A refrigerant filter in the chiller hangs between brazed pipes and needs something under it, so that its 0.38 kg doesn't load the joints.

Coordinates: x from the cabinet's front edge to the rear, y left from the centre line, z from the floor. The filter is a cylinder of 58, 104 long, lying along y at x 612, z 272, with its middle at y 95. A saddle clip holds it down with M4 screws at x 571 and 653, y 95. The floor sheet's top is z 80, with M5 studs at x 678, y 82 and 108; their nuts go on from above.

Keep clear of an 8 mm hot pipe along y at x 612, z 116, another 8 mm pipe along y at x 674, z 235, and a vessel that reaches to y 43. Quantity: 1,500 a year.

The hot pipe runs straight under the filter, so a leg in the middle is out. I fold a Z: a shelf at z 243, one leg at x 662, and a foot that turns to the rear, where the nuts are free from above.

It's galvanised steel, 1.5 thick and 44 wide, cut and folded. The leg passes the pipe at x 674 with 6.5 to spare and stands 46 from the hot one.

The filter's weight acts 51 from the leg: 3.7 N × 51 / 16.5 mm³ = 11 MPa in the bend, so up-and-down transport shocks of several g are no worry. A jolt fore or aft is: it acts 191 above the foot, which makes 3.7 N × 191 / 16.5 mm³ = 43 MPa for each g. At 3 g, with the weight's 11, the leg as drawn reaches 140 MPa, where soft galvanised sheet can yield and leave the load to the pipes. Before it's made, the sheet must go from 1.5 to 2.5, with the shelf's top kept at z 243: that brings it down to 15 MPa for each g, and still leaves 5.5 to the pipe at x 674.

The shelf's two screw holes are drawn into collars and tapped M4. That makes 2.8 of thread out of 1.5 sheet, and no loose nut under the shelf. The foot's holes are 6 for the M5 studs, which lets the bracket settle to the pipework before it's tightened.

The model, in CadQuery:

```python
"""Drier bracket."""

import cadquery as cq

PANEL_T = 1.5
FLOOR = 80
COLLAR_H = 1.3
VALVE_X = 612
LIQUID_Z = 272
DRIER_Y = 95
DRIER_D = 58
SADDLE_HOLES = (-41, 41)
BRACKET_X = 662
BRACKET_W = 44
SHELF_Z, BRACKET_STUDS = LIQUID_Z - DRIER_D / 2, [(BRACKET_X + 16, DRIER_Y + y) for y in (-13, 13)]


def corners(*spots):
    """Selects the bend edges nearest to two (x, z) corners of the section."""
    a, b = [cq.selectors.NearestToPointSelector((x, DRIER_Y, z)) for x, z in spots]
    return a + b


def collars(body, plane, spots, d, t):
    """Drawn and tapped collars; the plane is the sheet's outer face, with the sheet below it."""
    bosses = plane.pushPoints(spots).circle((d + t) / 2).extrude(-(t + COLLAR_H))
    holes = plane.pushPoints(spots).circle(d / 2).extrude(-(t + COLLAR_H))
    return body.union(bosses).cut(holes)


under = SHELF_Z - PANEL_T
bracket = (
    cq.Workplane("XZ", origin=(0, DRIER_Y + BRACKET_W / 2, 0))
    .polyline([
        (2 * VALVE_X - BRACKET_X, under),
        (BRACKET_X, under),
        (BRACKET_X, FLOOR),
        (BRACKET_X + 26, FLOOR),
        (BRACKET_X + 26, FLOOR + PANEL_T),
        (BRACKET_X + PANEL_T, FLOOR + PANEL_T),
        (BRACKET_X + PANEL_T, SHELF_Z),
        (2 * VALVE_X - BRACKET_X, SHELF_Z),
    ])
    .close()
    .extrude(BRACKET_W)
)
bracket = bracket.edges("|Y").edges(
    corners((BRACKET_X, under), (BRACKET_X + PANEL_T, FLOOR + PANEL_T))
).fillet(PANEL_T)
bracket = bracket.edges("|Y").edges(
    corners((BRACKET_X + PANEL_T, SHELF_Z), (BRACKET_X, FLOOR))
).fillet(2 * PANEL_T)

studs = cq.Workplane("XY", origin=(0, 0, FLOOR)).pushPoints(BRACKET_STUDS).circle(6 / 2).extrude(PANEL_T)
bracket = bracket.cut(studs)

shelf = cq.Workplane("XY", origin=(VALVE_X, DRIER_Y, SHELF_Z))
bracket = collars(bracket, shelf, [(x, 0) for x in SADDLE_HOLES], 4, PANEL_T)

result = bracket
```
